Two of these go into each arm-support exoskeleton, 200 a year in all. The part closes the top of a sliding tube inside a larger one, steadies it there, and stops it pulling out.

Take the top of the inner tube as zero. That tube is 18 mm outside and 12 mm inside, with a 3 mm cross hole through both walls at 7 mm below zero. The outer tube is carbon fibre with a 20.1 mm bore. A bush fixed in it has an 18.15 mm bore, and its upper end rises to zero at full extension; that is where travel must end.

Side load reaches 130 N. If someone lifts the whole 4.85 kg device by one strut with the lock open, 48 N pulls on the stop. Leads hang in the outer tube, so stay within 18 mm above zero. It runs dry, and some dust gets in.

A part that rubs on carbon fibre without grease suits acetal, and the shape is round, so it is turned from bar.

The head is 19.84 mm across, which leaves 0.26 mm in the outer tube. It is 10 mm long, so 130 N of side load spreads to about 0.7 MPa. When the strut is short, the head stands far above the bush and takes up tilt that the bush alone would allow. Its upper edge is chamfered by 1 mm.

The same head is the end stop. Its shoulder overlaps the bush by 0.8 mm all round, about 50 mm², so a 48 N pull gives 1 MPa.

Below it an 11.9 mm spigot reaches 14 mm into the inner tube, with a small chamfer to start it. A 3 mm cross hole 7 mm down lines up with the tube's own, and a pin through both holds the guide.

CAD program (CadQuery, mm):

```python
"""Tube guide. Runs in the carbon tube, and meets the bush at full length.
z points up the tubes; the top of the inner tube, zero in the brief, is at z = 175 (INNER_TO)."""

import cadquery as cq

STRUT_LENGTH = 400
LENGTH_RANGE = (390, 490)
TUBE_BORE = 20
TUBE_FROM = 40
INNER_D = 18
INNER_BORE = 12
GUIDE_BUSH_L = 45
INNER_TO = TUBE_FROM + GUIDE_BUSH_L + LENGTH_RANGE[1] - STRUT_LENGTH
GUIDE_PIN_Z = INNER_TO - 7


def turned(profile):
    """A body of revolution about z through (radius, z) points."""
    return cq.Workplane("XZ").polyline(profile).close().revolve(360, (0, 0), (0, 1))


SPIGOT_R, GUIDE_R = INNER_BORE / 2 - 0.05, TUBE_BORE / 2 - 0.08  # spigot in the inner tube, head in the carbon tube
GUIDE_PROFILE = [(0, INNER_TO - 14), (SPIGOT_R - 0.5, INNER_TO - 14), (SPIGOT_R, INNER_TO - 13.5), (SPIGOT_R, INNER_TO), (GUIDE_R, INNER_TO), (GUIDE_R, INNER_TO + 9), (GUIDE_R - 1, INNER_TO + 10), (0, INNER_TO + 10)]

pin_hole = cq.Workplane("YZ").center(0, GUIDE_PIN_Z).circle(3 / 2).extrude(INNER_D, both=True)
guide = turned(GUIDE_PROFILE).cut(pin_hole)

result = guide
```
